Two floor sensors have to hang under a serving robot's chassis: a magnetic guide bar, 180 x 28 x 17 mm, and a card reader, 96 x 40 x 17. Design what holds them. The chassis underside is 100 mm above the floor, and both sensing faces should be about 30 above it.

Take the guide bar's middle as datum. The reader's middle is 37 behind it. Each sensor has two M4 through holes, 38 either side of the centre line, and on top a cable gland 10 across and 10 high, whose plug needs a 16 mm hole. The leads go up through a grommet in the chassis, 18 behind the datum. The chassis has M5 threads 74 either side, 24 and 48 behind the datum. The sensors weigh 230 g together and must come off from below. Make 120 a year.

A top-hat bracket drops the sensors to the right height and leaves room above them for glands and leads. It is laser-cut from 2 mm 5052 and bent four times. Aluminium is the choice because steel this close to the guide bar could disturb the strip's field.

The hat is 54 mm deep, which puts the sensors' top faces at 46 and their sensing faces at 29 above the floor. Inside it is 116 wide, so the M4 fixings at 38 lie on flat sheet well away from the bends. The feet reach 85 from the centre line, 11 past the chassis screws.

It is 72 long, so that both sensors bear on it, one behind the other. Holes of 5.4 take press-in M4 nuts, so each sensor unscrews from below with nothing to hold above. A 16 mm hole over each gland passes its plug. The ends stay open, so the leads can be reached.

The part in CadQuery (millimetres):

```python
"""Sensor hanger. Drawn feet down; it hangs the other way up.

The part's origin lies on the chassis underside, 20 behind the guide bar's middle.
The y values in the constants count from the robot's own origin, where the guide bar's middle is at -148.
"""

import cadquery as cq

SIDES = (-1, 1)  # the robot faces -y: its right side, then its left
CLEAR = {3: 3.4, 4: 4.5, 5: 5.5, 6: 6.6, 8: 9}  # clearance holes
CLINCH_HOLE = {3: 4.2, 4: 5.4, 5: 6.4}  # for self-clinching standoffs and nuts
CHASSIS_Z = 100  # the chassis underside, above the floor
HANGER_T, HANGER_W, HANGER_L, HANGER_Y, HANGER_Z = 2, 116, 72, -128, 46
HANGER_SCREWS = [(s * 74, y) for s in SIDES for y in (-124, -100)]
GUIDE_Y = -148
READER_Y = -111
GLAND_HOLE = 16
SENSOR_SCREWS = [(s * 38, y) for y in (GUIDE_Y, READER_Y) for s in SIDES]


def hat(half, reach, rise, t):
    """A top-hat section with its feet on the x axis: half the inside width, half the overall width, inside height.

    The bends are square, inside radius one thickness.
    """
    return (
        cq.Workplane("XZ")
        .moveTo(0, rise)
        .lineTo(half - t, rise)
        .tangentArcPoint((t, -t))
        .lineTo(half, 2 * t)
        .tangentArcPoint((2 * t, -2 * t))
        .lineTo(reach, 0)
        .lineTo(reach, t)
        .lineTo(half + 2 * t, t)
        .tangentArcPoint((-t, t))
        .lineTo(half + t, rise - t)
        .tangentArcPoint((-2 * t, 2 * t))
        .lineTo(0, rise + t)
        .mirrorY()
    )


hanger = hat(HANGER_W / 2, HANGER_SCREWS[-1][0] + 11, CHASSIS_Z - HANGER_Z - HANGER_T, HANGER_T).extrude(HANGER_L / 2, both=True)
for places, d in ((HANGER_SCREWS, CLEAR[5]), (SENSOR_SCREWS, CLINCH_HOLE[4]), ([(0, GUIDE_Y), (0, READER_Y)], GLAND_HOLE)):
    holes = cq.Workplane("XY").pushPoints([(x, y - HANGER_Y) for x, y in places]).circle(d / 2).extrude(CHASSIS_Z)
    hanger = hanger.cut(holes)

result = hanger
```
